The lower case of a small model aircraft servo encloses its motor and board, and clamps a carrier plate against the cover above; 100,000 are needed a year. Measured down from the cover's mounting face, the 22.14 x 9.74 mm plate has its underside at 2.1 mm, four 1 mm thread-forming screws on 21.6 x 9.2 mm centres end at 6.2 mm, and the motor's terminals end at 15.7 mm, while the case must pass between rails 25 mm apart in a bay 12.6 mm wide and may reach down 19 mm. At one end, 11.3 mm down, a cable sleeve with a neck 4.5 mm wide, 2.7 mm high and 1.1 mm long, and a flange 5.6 mm wide and 4.5 mm high at the neck's inner end, passes through and passes on a 10 N tug, and above it the plate carries a tongue, 4.5 mm wide at its lower end and leaning out 3° a side, that can close an opening up to the rim.

A closed box with a straight draw suits a two-part mould, and ABS takes formed threads and knocks. The outside is 24.4 x 12 mm at the rim, which leaves 0.3 mm a side in the bay. Walls and floor are 1.1 mm, with 0.5° of draft inside and out.

The carrier plate drops into the mouth and lands on four corner columns, whose tops lie 2.1 mm below the mounting face. The rim stops 0.1 mm short of the cover, so the screws clamp the plate and not the rims. Each column has a 0.8 mm pilot, 4.8 mm deep; the screw bites over 4.1 mm and doesn't bottom.

A closed hole for the lead would need a side core. The end wall has a slot instead, open to the rim, with flanks that lean 3° to match the tongue. The sleeve sits at its rounded foot, and the wall on both sides takes the tug.

The part in OpenSCAD (millimetres):

```openscad
// Cup. z = 0 is the underside of its floor; the cover's mounting face lies at z = 17.

$fn = 96;
eps = 0.01;
ARC_STEPS = 16;

LENGTH = 24.4;  // at the seam
WIDTH = 12;
SEAM_Z = 17;
SEAM_GAP = 0.1;  // the screws clamp the carrier, not the rims
WALL = 1.1;
DRAFT = 0.5;
CUP_CORNER_R = 0.9;
CUP_FOOT_R = 0.7;
SCREW_PITCH = [21.6, 9.2];
SCREW_HOLE_D = 1.1;
PILOT_D = 0.8;
PILOT_DEPTH = 4.8;
CUP_COLUMN_R = 1.3;
COLUMN_BLEND_R = 0.5;
FLOOR_R = 0.3;
DECK_Z = 16.1;
DECK_T = 1.2;
LEAD_Z = 5.7;
SLEEVE_R = 0.8;
LEAD_HOLE = [4.5, 2.5];
SLOT_LEAN = 3;

rim = SEAM_Z - SEAM_GAP;
ledge = DECK_Z - DECK_T;
END_WALL_X = LENGTH / 2 - (rim - LEAD_Z) * tan(DRAFT);

// What the draft takes off a wall over that height.
function lean(height) = height * tan(DRAFT);

// Fillet at the foot of a drafted wall, from the wall to the floor: [inset from the wall's top, height]
function foot_arc(r, height) = [
    for (i = [0 : ARC_STEPS])
        let (a = DRAFT + (90 - DRAFT) * i / ARC_STEPS)
        [lean(height - r) + r / cos(DRAFT) - r * cos(a), r - r * sin(a)]
];

function arc(centre, r, from, to, first = 0, last = ARC_STEPS) = [
    for (i = [first : last])
        let (a = from + (to - from) * i / ARC_STEPS)
        centre + r * [cos(a), sin(a)]
];

function reversed(points) = [for (i = [len(points) - 1 : -1 : 0]) points[i]];

function inside_size(inset = 0) = [LENGTH - 2 * (WALL + inset), WIDTH - 2 * (WALL + inset)];

module inside_outline(inset = 0) {
    square(inside_size(inset), center = true);
}

module at_screws() {
    for (x = [-1, 1], y = [-1, 1])
        translate([x * SCREW_PITCH.x / 2, y * SCREW_PITCH.y / 2, 0])
            children();
}

// Outline of the room, drawn in by inset; the arcs keep their centres.
function room_outline(inset) =
    let (
        corner = inside_size(lean(rim - ledge)) / 2,
        column = SCREW_PITCH / 2,
        reach = CUP_COLUMN_R + COLUMN_BLEND_R,
        near = corner - [COLUMN_BLEND_R, COLUMN_BLEND_R],
        side = [near.x, column.y - sqrt(pow(reach, 2) - pow(column.x - near.x, 2))],
        end = [column.x - sqrt(pow(reach, 2) - pow(column.y - near.y, 2)), near.y],
        side_a = atan2(column.y - side.y, column.x - side.x),
        end_a = atan2(column.y - end.y, column.x - end.x),
        blend_r = COLUMN_BLEND_R - inset,
        quarter = concat(
            arc(side, blend_r, 0, side_a),
            arc(column, CUP_COLUMN_R + inset, side_a + 180, end_a + 180, 1, ARC_STEPS - 1),
            arc(end, blend_r, end_a, 90)
        )
    )
    concat(
        quarter,
        reversed([for (p = quarter) [-p.x, p.y]]),
        [for (p = quarter) -p],
        reversed([for (p = quarter) [p.x, -p.y]])
    );

// The hollow of the cup, from the plane of its mouth, less the corners that the screws run in.
module room() {
    levels = concat(
        [[0, ledge + eps], [0, ledge]],
        [for (p = foot_arc(FLOOR_R, ledge - WALL)) [p.x, WALL + p.y]]
    );
    n = len(room_outline(0));
    m = len(levels);
    polyhedron(
        points = [for (l = levels) for (p = room_outline(l[0])) [p.x, p.y, l[1]]],
        faces = concat(
            [[for (i = [n - 1 : -1 : 0]) i]],
            [for (k = [0 : m - 2]) for (i = [0 : n - 1])
                let (j = (i + 1) % n)
                [k * n + i, k * n + j, (k + 1) * n + j, (k + 1) * n + i]],
            [[for (i = [0 : n - 1]) (m - 1) * n + i]]
        ),
        convexity = 4
    );
}

// Half the width of the lead's slot at that height.
function slot_half(z) = LEAD_HOLE[0] / 2 + (z - LEAD_Z) * tan(SLOT_LEAN);

// The slot in the end wall, down from the rim to the sleeve's seat; along +X from start
module lead_slot(start, length) {
    foot = LEAD_Z - LEAD_HOLE[1] / 2;
    top = rim + 2 * SLEEVE_R;  // its rounded upper corners stay clear of the rim
    translate([start, 0, 0])
        rotate([90, 0, 90])
            linear_extrude(length)
                offset(r = SLEEVE_R)
                    offset(delta = -SLEEVE_R)
                        polygon([
                            [-slot_half(foot), foot],
                            [slot_half(foot), foot],
                            [slot_half(top), top],
                            [-slot_half(top), top]
                        ]);
}

module cup_skin() {
    hull()
        for (x = [-1, 1], y = [-1, 1])
            translate([x * (LENGTH / 2 - CUP_CORNER_R), y * (WIDTH / 2 - CUP_CORNER_R), 0])
                rotate_extrude()
                    polygon(concat(
                        [[0, rim], [CUP_CORNER_R, rim]],
                        [for (p = foot_arc(CUP_FOOT_R, rim)) [CUP_CORNER_R - p.x, p.y]],
                        [[0, 0]]
                    ));
}

module make_cup() {
    low = inside_size(lean(rim - ledge));
    high = inside_size(-lean(eps));
    difference() {
        cup_skin();
        // Register for the carrier, and the room under it between four screw columns
        translate([0, 0, ledge])
            linear_extrude(rim - ledge + eps, scale = [high.x / low.x, high.y / low.y])
                inside_outline(lean(rim - ledge));
        room();
        at_screws() {
            translate([0, 0, ledge])
                cylinder(d = SCREW_HOLE_D, h = rim - ledge + eps);
            translate([0, 0, ledge - PILOT_DEPTH])
                cylinder(d = PILOT_D, h = PILOT_DEPTH + eps);
        }
        lead_slot(END_WALL_X - 2 * WALL, 3 * WALL);
    }
}

make_cup();
```
